- Pressure body of the caliper section of a pipeline inspection pig. It keeps electronics dry and carries rings of feelers and wheels.
- Datum: the front cap's shoulder; the rear one is at 420 mm. Angles count from the vessel's own zero.
- Caps: spigots 149.94 mm across and 22 mm long, with two O-rings of 3.5 mm cord, and eight 9 mm holes on a 165 mm circle at −15° and every 45°.
- Rings of 180.1 mm bore sit at 114 to 144 and 351 to 398 mm. M10 set screws hold them at 128 and 364 mm, at 0, 120 and 240°. The feeler ring and its keeper, of 180.5 mm bore, lie at 148 to 164 mm.
- Four M12 × 1.5 fittings at 51 mm, at 60, 120, 180 and 240°, each sealing on a flat 22 mm across.
- A chassis disc of 147.4 mm slides in.
- Loads: 100 bar outside, 50 kN pull.
- Between the rings, springs lie outside 99 mm radius.
- Ten a year.

The vessel must resist 100 bar from outside in a wet line, and its mass rides on sprung wheels. Titanium grade 2 resists corrosion at little over half the density of steel. It is turned from tube.

The outside is 180 mm where rings sit and the bore 148 mm, which passes the chassis disc. That 16 mm wall has depth for the ports and set-screw dimples. Between the rings nothing needs it, so I turn a waist of 166 mm diameter from 181 to 337 mm, with 14 mm ramps. Its 9 mm wall sees 2 × 10 × 83² / (83² − 74²) = 98 MPa, against a yield of about 275. The pull adds only 11 MPa.

Each end has a 150 mm seat 25 mm deep. It opens with a taper from 151.6 mm, so the O-rings enter without being cut. The M8 threads are 24 mm deep. Dimples 3 mm deep fix the rings along and around, and each port has a face spot-cut 1 mm deep for its seal.

The model, in build123d:

```python
"""Caliper vessel.

Z runs rearward from the front cap's shoulder. Stations count along the whole pig, from a point 784 mm ahead of that shoulder.
"""

from math import cos, radians, sin, tan
from build123d import *

def sind(angle):
    return sin(radians(angle))


def cosd(angle):
    return cos(radians(angle))


def tand(angle):
    return tan(radians(angle))


def spaced(count, first=0):
    return [first + 360 * k / count for k in range(count)]


def polar(radius, angle, z=0):
    return radius * cosd(angle), radius * sind(angle), z


EDGE = 0.5  # lead-in on turned edges
PITCH = {3: 0.5, 4: 0.7, 5: 0.8, 6: 1, 8: 1.25, 10: 1.5, 12: 1.75, 20: 2.5}
JOINT_PITCH = 150
YOKE_LEN = 80  # joint centre to mounting face
COUPLING_LEN = 2 * YOKE_LEN + JOINT_PITCH
VESSEL_R, WAIST_R, VESSEL_BORE_R, TUBE_BORE_R = 90, 83, 74, 70  # bored out from end to end
SEAT_R, SEAT_LEN = 75, 25  # 150 H8/f7
CAP_T = 18
CAP_SCREW_R, CAP_SCREW_ANGLES, CAP_THREAD = 82.5, spaced(8, 22.5), 24  # the screws still hold by 9 when the seals leave the seat
PORT_FACE_D = 22
PORT_FACE_R = 89
DIMPLE_D, DIMPLE_R, DIMPLE_ANGLES = 10.2, 87, spaced(3)
CIRCLIP_R = 87.5
CIRCLIP_GROOVE = 4.15
SWITCH_AT = -266
RIB_LEN = 10
CORE_REAR = 456
ARMS_IN_RING = 6
CALIPER_CLOCK = 7.5
CALIPER_LEN = 420
CALIPER_RING_AT = 890
CALIPER_RING_T = 42
CALIPER_SET_AT = 22
FEELER_PIN_D = 4
FEELER_RING_T = 13
FEELER_RING_AT = CALIPER_RING_AT + CALIPER_RING_T
FEELER_AT = FEELER_RING_AT + FEELER_RING_T - FEELER_PIN_D / 2
ANCHOR_AT = 1080
ANCHOR_SEAT = 55
ANCHOR_SET_AT = 68
CALIPER_PORT_AT = 835
SERVICE_PORT_AT = 1588
CALIPER_FRONT = CORE_REAR + COUPLING_LEN
CALIPER_SET_CLOCK = CALIPER_CLOCK + 180 / ARMS_IN_RING
HALF = Plane.XZ


def outline(points, plane=Plane.XY, edge=0):
    """A face through the points. A third number rounds that corner; edge breaks the square outside corners."""
    ring = [Vector(*p[:2]) for p in points]
    way = sum(a.cross(b).Z for a, b in zip(ring, ring[1:] + ring[:1]))
    corners = []
    for k, here in enumerate(ring):
        back, ahead = (ring[k - 1] - here).normalized(), (ring[(k + 1) % len(ring)] - here).normalized()
        half = back.get_angle(ahead) / 2
        if len(points[k]) > 2:
            radius = points[k][2]
            middle = here + (back + ahead).normalized() * (radius / sind(half) - radius)
            corners.append([here + back * (radius / tand(half)), middle, here + ahead * (radius / tand(half))])
        elif edge and abs(half - 45) < 1e-6 and ahead.cross(back).Z * way > 0 and here.X > 0:
            corners.append([here + back * edge, here + ahead * edge])
        else:
            corners.append([here])
    edges = []
    for corner, following in zip(corners, corners[1:] + corners[:1]):
        if len(corner) > 1:
            edges.append(Edge.make_three_point_arc(*corner) if len(corner) == 3 else Edge.make_line(*corner))
        if (following[0] - corner[-1]).length > 1e-6:
            edges.append(Edge.make_line(corner[-1], following[0]))
    face = Face(Wire(edges))
    return plane * (face if face.normal_at().Z > 0 else -face)


def facing(places, way):
    """Planes for holes that open toward way."""
    return [Plane(place, z_dir=way) for place in places]


def on_circle(radius, angles, z, way=1):
    return facing([polar(radius, a, z) for a in angles], (0, 0, way))


def on_rim(radius, angles, z):
    return [Plane(polar(radius, a, z), z_dir=polar(1, a)) for a in angles]


def bore(planes, d, depth):
    """Flat-bottomed holes in the part that is being built."""
    with Locations(*planes):
        Cylinder(d / 2, depth, align=(Align.CENTER, Align.CENTER, Align.MAX), mode=Mode.SUBTRACT)


def tap_drill(size, pitch=None):
    return round(size - (pitch or PITCH[size]) + 0.01, 1)


def tapped(planes, size, depth):
    """Blind tapped holes, with the core hole two pitches deeper."""
    bore(planes, size, depth)
    bore(planes, tap_drill(size), depth + 2 * PITCH[size])


def vessel(front, length, waists, dimples, ports, clock=0, grooves=(), bay=0):
    """A tube with a seat for a cap in each end. Waists, dimples, ports and grooves are given by their stations; a bay ends at a rib."""
    z = lambda station: station - front - CAP_T
    ramp = VESSEL_R - WAIST_R
    skin = [p for a, b in waists for p in ((VESSEL_R, z(a)), (WAIST_R, z(a) + 2 * ramp), (WAIST_R, z(b) - 2 * ramp), (VESSEL_R, z(b)))]
    skin += [(r, z(at) - ahead) for at in grooves for r, ahead in ((VESSEL_R, CIRCLIP_GROOVE), (CIRCLIP_R, CIRCLIP_GROOVE), (CIRCLIP_R, 0), (VESSEL_R, 0))]
    skin.sort(key=lambda point: point[1])
    seat = [(SEAT_R + 0.8, 0), (SEAT_R, 2.5), (SEAT_R, SEAT_LEN), (VESSEL_BORE_R, SEAT_LEN + 1)]  # the O-rings' lead-in first
    first = [*seat[:2], (SEAT_R, bay), (TUBE_BORE_R, bay), (TUBE_BORE_R, bay + RIB_LEN), (VESSEL_BORE_R, bay + RIB_LEN)] if bay else seat
    with BuildPart() as tube:
        revolve(outline([(VESSEL_R - EDGE, 0), (VESSEL_R, EDGE), *skin, (VESSEL_R, length - EDGE), (VESSEL_R - EDGE, length),
                         *((r, length - at) for r, at in seat), *first[::-1]], HALF))
        for end, way in ((0, -1), (length, 1)):
            tapped(on_circle(CAP_SCREW_R, [a - clock for a in CAP_SCREW_ANGLES], end, way), 8, CAP_THREAD)
        for station in dimples:
            bore(on_rim(VESSEL_R, DIMPLE_ANGLES, z(station)), DIMPLE_D, VESSEL_R - DIMPLE_R)
        for station, angle in ports:
            bore(on_rim(VESSEL_R, [angle], z(station)), PORT_FACE_D, VESSEL_R - PORT_FACE_R)
            bore(on_rim(VESSEL_R, [angle], z(station)), 12, 2 * (VESSEL_R - VESSEL_BORE_R))
    return tube.part


CALIPER_PORTS = [(CALIPER_PORT_AT, 120), (CALIPER_PORT_AT, 180), (CALIPER_PORT_AT, 240)]  # magnetizer bus, feeler board, download
VENT_PORTS = [(SWITCH_AT, 180), (CALIPER_PORT_AT, 60), (SERVICE_PORT_AT, 120)]  # a valve in each vessel lets out what a leak or a failed cell would trap

dimples = [CALIPER_RING_AT + CALIPER_SET_AT, ANCHOR_AT + ANCHOR_SET_AT]

result = vessel(CALIPER_FRONT, CALIPER_LEN, [(FEELER_AT + 8, ANCHOR_AT + ANCHOR_SEAT)], dimples, [*CALIPER_PORTS, VENT_PORTS[1]], CALIPER_SET_CLOCK)
```
